In a robot arm, this hollow piece turns the line from the elbow drive into the forearm, 500 a year. Datum is the centre of its drive-side end, with z along the elbow axis, out of the piece. The forearm-side end is centred at x 92, z −64 mm and faces +x.

The drive enters with a spigot 106 mm across that must stop 11 mm deep. It has ten M4 radial threads 5.5 mm from the end, and a 4 mm dowel at radius 48.5, toward +y. The forearm's shoulder rests on the other end. Its spigot is 84 mm across and 15.7 mm long, with twelve M5 radial threads 8 mm from the end, and a 4 mm dowel at radius 37.5, toward −y. Each dowel lies midway between two screws.

Rubber bands 11 and 16 mm wide cover the screws. Under each band a split plastic ring of the same width, 1.3 mm thick, lies on the piece, on seats 113 and 93 mm across. The neighbours are 118 and 98 mm across and should run on smoothly. The elbow gives up to 200 Nm. A 5 mm cable bundle passes through.

A curved, tapering, hollow shape at 500 a year points to a cored sand casting. I use A356, heat-treated to T6, and turn only the two ends.

The outside narrows from 118 to 98 mm through a single quarter bend with a 4.5 mm wall. Each end is a collar turned to the spigot's size, with a lead-in chamfer. Behind it a ledge 9 mm wide and 8 mm long stiffens the rim. On the drive side this ledge is the stop. On the forearm side the collar's end is the seat, and the ledge lies 0.3 mm clear of the spigot so that only one face bears.

The screws are countersunk, because the bands must lie over them. In the M5 row the collar is 4.5 mm thick, and holes take about a third of its section. There 200 Nm of bending gives about 11 MPa, low for this alloy. Each ledge has a 4.15 mm hole for its dowel. The necks, 88 and 66 mm wide, leave ample room for the cables.

The model, in CadQuery:

```python
"""Elbow bend."""

from math import cos, hypot, radians, sin
import cadquery as cq

LEAD_IN = 0.5
CLEARANCE = {4: 4.5, 5: 5.5}
SUNK = 0.3  # countersunk heads lie this far under the face
BAND_SEAT = 2.5
SHOULDER_WIDTH, SHOULDER_LENGTH = 9, 8  # the ledge on which an output flange stops
WALL = 4.5


class Module:
    """One size of joint. z runs from the output seam toward the cap, and the branch points along +x."""

    def __init__(s, r, band, spigot_r, seam_screws, dowel):
        s.r = r  # housing
        s.band = band  # width of a seam
        s.spigot_r = spigot_r
        s.seam_screws = seam_screws  # count, size, length
        s.dowel = dowel
        s.seat_r = r - BAND_SEAT


MEDIUM = Module(r=59, band=11, spigot_r=53, seam_screws=(10, 4, 10), dowel=(4, 10))
ROOT = Module(r=49, band=16, spigot_r=42, seam_screws=(12, 5, 12), dowel=(4, 10))  # the seam at the forearm's root, which carries the elbow's moment
BEND_REACH, BEND_DROP = 92, 64
BEND_SECTIONS = 60
UP, DOWN = (0, 0, 1), (0, 0, -1)

BEND_INLET = cq.Plane(origin=(0, 0, 0), xDir=(1, 0, 0), normal=UP)
BEND_OUTLET = cq.Plane(origin=(BEND_REACH, 0, -BEND_DROP), xDir=UP, normal=(1, 0, 0))
ENDS = ((MEDIUM, BEND_INLET), (ROOT, BEND_OUTLET))


def polar(r, angle, z=0):
    return (r * cos(radians(angle)), r * sin(radians(angle)), z)


def angles(count, start=0):
    return [start + 360 * k / count for k in range(count)]


def revolved(profile):
    """A round piece about z, from the corners (r, z) of its half section."""
    return cq.Workplane("XZ").polyline(profile).close().revolve(360, (0, 0), (0, 1))


def drill(at, along, profile):
    """The cutter for one hole, which starts at a point and runs along a direction."""
    cutter = revolved(profile).rotate((0, 0, 0), UP, 40)
    return cutter.val().moved(cq.Location(cq.Plane(origin=at, normal=along)))


def seam_angles(s):
    return angles(s.seam_screws[0], 90 + 180 / s.seam_screws[0])


def dowel_place(s):
    return (0, s.spigot_r - SHOULDER_WIDTH / 2, -s.band)


def collar(s):
    """From the foot of the band's seat, over the collar's end, to the ledge."""
    return revolved([
        (s.seat_r, -s.band),
        (s.seat_r, 0),
        (s.spigot_r + LEAD_IN, 0),
        (s.spigot_r, -LEAD_IN),
        (s.spigot_r, -s.band),
    ])


def collar_holes(s):
    """Countersunk clearance holes for the seam's screws, and the dowel's hole."""
    size = s.seam_screws[1]
    r, depth = CLEARANCE[size] / 2, s.seat_r - s.spigot_r + 0.5
    sink_r = round(2.24 * size + 2 * SUNK, 2) / 2
    screw = [(0, -1), (sink_r + 1, -1), (r, sink_r - r), (r, depth), (0, depth + 0.6 * r)]
    holes = [drill(polar(s.seat_r, a, -s.band / 2), polar(-1, a), screw) for a in seam_angles(s)]

    r, depth = (s.dowel[0] + 0.15) / 2, 5
    dowel = [(0, -0.5), (r, -0.5), (r, depth), (0, depth + 0.6 * r)]
    return holes + [drill(dowel_place(s), DOWN, dowel)]


def bend_body(wall=0):
    """A quarter bend that narrows from the elbow's collar to the forearm's, blended over the mitre between the two."""
    x, z, wide, narrow = BEND_REACH - ROOT.band, -MEDIUM.band, MEDIUM.r - wall, ROOT.r - wall
    sections = []
    for k in range(BEND_SECTIONS + 1):
        turn = radians(90 * k / BEND_SECTIONS)
        c, s = cos(turn), sin(turn)
        centre = cq.Vector(x * (1 - c), 0, z - (BEND_DROP + z) * s)
        inward = cq.Vector(wide * c, 0, narrow * s)
        normal = cq.Vector(-narrow * s, 0, wide * c)
        half = wide * (1 - s) + (wide - 2) * (c + s - 1) + narrow * (1 - c)
        quarters = [
            cq.Edge.makeEllipse(hypot(wide * c, narrow * s), half, centre, normal, inward, a, a + 90)
            for a in (0, 90, 180, 270)
        ]
        sections.append(cq.Wire.assembleEdges(quarters))
    return cq.Workplane(obj=cq.Solid.makeLoft(sections))


def bend_room():
    # the curved part ends at the two shoulders
    x, z = BEND_REACH - ROOT.band - SHOULDER_LENGTH, -MEDIUM.band - SHOULDER_LENGTH
    between = cq.Workplane("XY").box(200, 200, 200).translate((x - 100, 0, z - 100))
    room = bend_body(WALL).intersect(between)
    for s, seam in ENDS:
        bore = (
            cq.Workplane(seam)
            .workplane(offset=-s.band - SHOULDER_LENGTH)
            .circle(s.spigot_r - SHOULDER_WIDTH)
            .extrude(s.band + SHOULDER_LENGTH + 25)
        )
        room = room.union(bore)
    return room


def elbow_bend_holes():
    return [hole.moved(cq.Location(seam)) for s, seam in ENDS for hole in collar_holes(s)]


bend = bend_body()
for s, seam in ENDS:
    bend = bend.union(cq.Workplane(obj=collar(s).val().moved(cq.Location(seam))))
bend = bend.cut(bend_room())
bend = bend.cut(cq.Workplane(obj=cq.Compound.makeCompound(elbow_bend_holes())))

result = bend
```
